- Inner member of a locking ladder hinge, made of this plate and its mirror image back to back. 300,000 a year.
- Origin at the pivot (12 mm), arm along -x, heights from the joint face.
- A block 10 mm wide at radius 47, narrowing 4° a side inward, must lock at 33°, -41.5° and -107°. Its nose rests at radius 36, may sink 2 mm deeper and lifts to 50.
- Folded, the block stands at -147° and must sink to 36 again, but climb out by itself when the hinge opens.
- Flank force: 4.3 kN on this plate.
- Half a degree past straight, where the block locks at 33°, the plate must stop against the cover's flange. With the hinge straight, the flange's end lies at x = 14.4, from y = 47 to 49.
- A 1.5 mm ring turns on the pivot beneath a cover at height 9. Its ear, 30 mm out, swings from 125° to 147°. Its spring is anchored 36 mm out at 62°.
- The arm enters a stile 58 mm from the pivot: bore 53.2 mm deep, 11.1 mm half-width, centred on y = 32. Rivets of 6 mm at (-70, 16.5), (-96, 16.5), (-86, 47.5), (-112, 47.5).

I press the plate from 2.3 mm S355 strip and zinc plate it. The disc has a 47 mm radius, so the block enters 11 mm and clears the rim by 3 when lifted. Over about 10.5 mm of flank, 4.3 kN gives 180 MPa. The notches share the block's 4° taper and run on to radius 30 with a nearly full-round root, below the deepest point of the nose. The root still yields locally at full load, so its fatigue life must be tested.

For the folded position there is a pocket with one ramped side, up which the block climbs as the hinge opens.

Round the pivot the sheet rises to a hub 7 mm high. It spreads the two bearings apart, shortens the pivot's bending lever and carries the ring. A slot 4.5 mm wide leaves the ear room to swing.

The arm steps up to 10.8 mm to fill half the stile's bore. Two 3 mm rivets hold the pair of plates together.

CAD program (FreeCAD, mm):

```python
"""Right notch plate."""

from math import asin, cos, hypot, radians, sin, sqrt, tan
import FreeCAD as App
import Part
from FreeCAD import Vector

OFFSET = 32  # pivot to the stile's centre line
LEAN = 74.5  # legs to the floor
PAD_Y = 15.5
RIVET_HOLE = 6.2
LEG_RIVETS = [(70, -PAD_Y), (96, -PAD_Y), (86, PAD_Y), (112, PAD_Y)]
RIVETS = [(x, OFFSET + y) for x, y in LEG_RIVETS]
SHEET = 2.3
BEND_R = 2.5
HALF = 10.8  # middle plane to the shells' faces
DISC_R = 47
ARM_D, ARM_END = 52.4, 122  # inside the stile
SCARF, LEAD_IN, BEVEL = 18, 4, 0.8  # the arm ends in a bevelled point, which finds the stile's bore
FORM_END = ARM_END + 20  # the press tools run on past the arm
FRONT, BACK = OFFSET - ARM_D / 2, OFFSET + ARM_D / 2
THROAT_R = 10
STOP_X = 14
NOSE_Y = 50
NOSE_X = -15
STEP_R, STEP_CORNER = 50.5, 5.5  # where the inner arm steps down to its disc
HUB_R, HUB_TOP, SLOPE = 11, 7, 35
DISC_RIVET_R = 22.5
DISC_RIVET_HOLE = 3.2
PIVOT_D = 12
PLAY = 0.2
PIVOT_PLAY = 0.15
PAWL_ANGLE = 33
LOCKS = (40, 180 - LEAN, 180)  # A-frame, bridge and straight
NOTCHES = [PAWL_ANGLE + lock - 180 for lock in LOCKS]
NOTCH_ROOT, CORNER = 4, 1.5  # radii
PARK_RAMP = 32  # folded, the pawl rests in a pocket so that the lever lies flat; it climbs out within so many degrees
PAWL_T = 10
NOSE = 36
PAWL_BACK = 58
TAPER, FLANK_PLAY, TAKE_UP = 4, 0.1, 2  # the nose wedges at a self-locking angle; it can sink TAKE_UP deeper, past the flanks' play and wear
RING_T = 1.5
RING_TRAVEL = 22  # its ear runs in a slot of the disc
EAR_ANGLE = 125
EAR_R = 30
EAR_W = 3
EAR_SLOT = 4.5
STUD_ANGLE = 62
STUD_R = 36
STUD_D = 3


def turned(point, angle):
    x, y = point
    c, s = cos(radians(angle)), sin(radians(angle))
    return (x * c - y * s, x * s + y * c)


DISC_RIVETS = [turned((DISC_RIVET_R, 0), angle) for angle in (0, 180)]
STUD = turned((STUD_R, 0), STUD_ANGLE)
DEPTH = 3 * HALF  # of the outlines and cutters, which start below the plate


def path(points):
    """Straight edges from point to point."""
    return Part.makePolygon([Vector(x, y, 0) for x, y in points]).Edges


def prism(edges):
    """A closed outline, extruded from well under the plate."""
    face = Part.Face(Part.Wire(edges))
    return face.translated(Vector(0, 0, -HALF)).extrude(Vector(0, 0, DEPTH))


def rod(x, y, d):
    return Part.makeCylinder(d / 2, DEPTH, Vector(x, y, -HALF))


def spun(body, angle):
    return body.rotated(Vector(0, 0, 0), Vector(0, 0, 1), angle)


def near(body, *points):
    """The upright edge nearest to each point."""
    upright = [edge for edge in body.Edges if abs(edge.tangentAt(edge.FirstParameter).z) > 0.999]
    return [min(upright, key=lambda edge: hypot(edge.CenterOfMass.x - x, edge.CenterOfMass.y - y)) for x, y in points]


def crowned(body, radius):
    """Round the rim of the top face."""
    top = max(body.Faces, key=lambda face: face.CenterOfMass.z)
    return body.makeFillet(radius, top.Edges)


def arm_scrap():
    """What is trimmed off the end of an arm that lies along +x."""
    end = prism(path([
        (ARM_END - SCARF, FRONT), (ARM_END - SCARF, 0), (2 * ARM_END, 0), (2 * ARM_END, 2 * BACK), (ARM_END - LEAD_IN, 2 * BACK),
        (ARM_END - LEAD_IN, BACK), (ARM_END, BACK - LEAD_IN), (ARM_END, OFFSET + PAD_Y - LEAD_IN), (ARM_END - SCARF, FRONT),
    ]))
    corners = [(ARM_END - LEAD_IN, HALF), (ARM_END, HALF - BEVEL), (ARM_END, HALF), (ARM_END - LEAD_IN, HALF)]
    bevel = Part.Face(Part.makePolygon([Vector(x, 0, z) for x, z in corners])).extrude(Vector(0, 2 * BACK, 0))
    return end.fuse(bevel)


def plate_form(inset):
    """What lies under the notch plate's outer skin, or under a skin so far inside it: the raised arm and the hub."""
    floor, root, crown = SHEET - inset, BEND_R + inset, BEND_R + SHEET - inset
    hub_r = HUB_R - inset * tan(radians(SLOPE / 2))
    base = Part.makeBox(4 * ARM_END, 2 * ARM_END, HALF, Vector(-2 * ARM_END, -ARM_END, floor - HALF))

    half_width = ARM_D / 2 - (BEND_R + PLAY + STEP_CORNER)
    low, middle, high = [
        Vector(-sqrt((STEP_R + STEP_CORNER) ** 2 - y**2), y, floor) for y in (OFFSET - half_width, OFFSET, OFFSET + half_width)
    ]
    low_end, high_end = Vector(-FORM_END, low.y, floor), Vector(-FORM_END, high.y, floor)
    outline = Part.Wire([
        Part.LineSegment(low_end, low).toShape(),
        Part.Arc(low, middle, high).toShape(),
        Part.LineSegment(high, high_end).toShape(),
        Part.LineSegment(high_end, low_end).toShape(),
    ])
    arm = Part.Face(outline).makeOffset2D(STEP_CORNER - inset).extrude(Vector(0, 0, HALF - SHEET))
    arm = crowned(arm, crown)

    cone = Part.makeCone(hub_r + (HUB_TOP - SHEET) / tan(radians(SLOPE)), hub_r, HUB_TOP - SHEET, Vector(0, 0, floor))
    hub = crowned(cone, crown)

    # the feet of the arm and the hub, without the rim of the base
    form = base.fuse(arm).fuse(hub).removeSplitter()
    feet = []
    for edge in form.Edges:
        centre = edge.CenterOfMass
        if abs(centre.x) < FORM_END + 10 and abs(centre.y) < ARM_END - 10 and abs(centre.z - floor) < 0.01:
            feet.append(edge)
    return form.makeFillet(root, feet)


def both_sides(side):
    """An outline that is symmetric about x, from the corners of one side."""
    return [(x, -y) for x, y in side] + side[::-1]


def wedge(start, end, play=0):
    """The taper of the pawl's nose, and of the notches."""
    return both_sides([(x, PAWL_T / 2 + play - (DISC_R - x) * tan(radians(TAPER))) for x in (start, end)])


def notch():
    corners = wedge(NOSE - TAKE_UP - NOTCH_ROOT, PAWL_BACK, FLANK_PLAY)
    body = prism(path(corners + corners[:1]))
    return body.makeFillet(NOTCH_ROOT - PLAY, near(body, corners[0], corners[-1]))


def park_pocket():
    floor, wall, crest = NOSE - PLAY, -PAWL_T / 2 - CORNER, turned((DISC_R, 0), PARK_RAMP)
    foot = (floor, wedge(NOSE, DISC_R)[-1][1])
    start, end = Vector(*foot, 0), Vector(*crest, 0)
    chord = end - start
    sag = DISC_R - sqrt(DISC_R**2 - (chord.Length / 2) ** 2)
    middle = (start + end) * 0.5 + Vector(chord.y, -chord.x, 0) * (sag / chord.Length)
    ramp = Part.Arc(start, middle, end).toShape()
    cut = prism(path([crest, (PAWL_BACK, crest[1]), (PAWL_BACK, wall), (floor, wall), foot]) + [ramp])
    return cut.makeFillet(CORNER, near(cut, (floor, wall)))


def plate_outline():
    # the nose is an arc that leaves the back edge at a tangent
    run, drop = STOP_X - NOSE_X, BACK - NOSE_Y
    nose_r = (run**2 + drop**2) / (2 * drop)
    half_sweep = asin(run / nose_r) / 2
    middle = Vector(NOSE_X + nose_r * sin(half_sweep), BACK - nose_r * (1 - cos(half_sweep)), 0)
    nose = Part.Arc(Vector(NOSE_X, BACK, 0), middle, Vector(STOP_X, NOSE_Y, 0)).toShape()
    outline = prism(path([(STOP_X, NOSE_Y), (STOP_X, FRONT), (-ARM_END, FRONT), (-ARM_END, BACK), (NOSE_X, BACK)]) + [nose])
    outline = outline.fuse(rod(0, 0, 2 * DISC_R)).removeSplitter()
    outline = outline.makeFillet(THROAT_R, near(outline, (-DISC_R, FRONT)))
    for angle in NOTCHES:
        outline = outline.cut(spun(notch(), angle))
    outline = outline.cut(spun(park_pocket(), PAWL_ANGLE - 180)).removeSplitter()
    mouths = [turned((DISC_R, y), angle) for angle in NOTCHES for y in (-PAWL_T / 2, PAWL_T / 2)]
    return outline.makeFillet(0.5, near(outline, *mouths))


def plate_holes():
    half_travel = turned((EAR_R + RING_T, EAR_W / 2), RING_TRAVEL / 2)[1]
    holes = []
    for places, d in (([(-x, y) for x, y in RIVETS], RIVET_HOLE), (DISC_RIVETS, DISC_RIVET_HOLE), ([STUD], STUD_D)):
        holes += [rod(x, y, d) for x, y in places]
    slot = Part.makeBox(EAR_SLOT, 2 * half_travel, DEPTH, Vector(EAR_R + PLAY - EAR_SLOT / 2, -half_travel, -HALF))
    slot = slot.makeFillet(1, [edge for edge in slot.Edges if abs(edge.tangentAt(edge.FirstParameter).z) > 0.999])
    holes.append(spun(slot, EAR_ANGLE + RING_TRAVEL / 2))
    return rod(0, 0, PIVOT_D + PIVOT_PLAY).multiFuse(holes)


result = (
    plate_form(0)
    .cut(plate_form(SHEET))
    .common(plate_outline())
    .cut(plate_holes())
    .cut(arm_scrap().mirror(Vector(0, 0, 0), Vector(1, 0, 0)))
    .removeSplitter()
)
Part.show(result)
```
